A robot's welded floor stand has four posts of 100 mm square tube, each on a foot plate 12 mm thick and 116 mm wide that reaches 80 mm past the post's outer face, and this part ties plate and post together so that the plate doesn't bend. An M20 floor anchor passes through the plate on its centre line, 48 mm from the post's face, and pulls up with about 30 kN when the arm crashes into its end stop; two of these parts share that load, each centred 34 mm to one side of the anchor, where a socket 50 mm across must pass between them. The stand works indoors, is painted after welding, and needs 24,000 of these a year.

Without support the foot plate would see 30 kN × 48 mm = 1,440 N m on a section of 116 × 12 mm, or 517 MPa, and would yield. Two upright ribs take the moment instead.

Each is a triangle of 12 mm S235 that reaches 72 mm along the plate and 75 mm up the post. At the post it carries 720 N m on 12 × 65 mm, which is 85 MPa. The depth falls toward the toe as the moment does.

The foot stops 8 mm short of the plate's edge and leaves room for the weld round the toe. Both tips end in a 10 mm blunt edge, since a sharp point would burn away in welding. At 12 mm thick the pair leaves 56 mm free for the socket.

The inner corner is cut off at 45 degrees, 10 mm along each side, because the fillet weld between post and plate runs there. If the corner were square, even a 5 mm bead would hold the rib off both faces. The cut takes 10 of the 75 mm on the post and lifts the stress there from 64 to 85 MPa, which S235 still bears with ease.

A flat outline without holes suits laser cutting from plate, and tumbling takes off the burr.

The part in OpenSCAD (millimetres):

```openscad
// Riser gusset.

$fn = 96;

FOOT_REACH = 80;
GUSSET = 12;
GUSSET_HEIGHT = 75;
GUSSET_CORNER = 10;  // cut off the inner corner, clear of the fillet weld between post and foot plate
GUSSET_OUTLINE = [
    [GUSSET_CORNER, 0],
    [FOOT_REACH - 8, 0],
    [FOOT_REACH - 8, 10],
    [10, GUSSET_HEIGHT],
    [0, GUSSET_HEIGHT],
    [0, GUSSET_CORNER]
];

linear_extrude(GUSSET)
    polygon(GUSSET_OUTLINE);
```
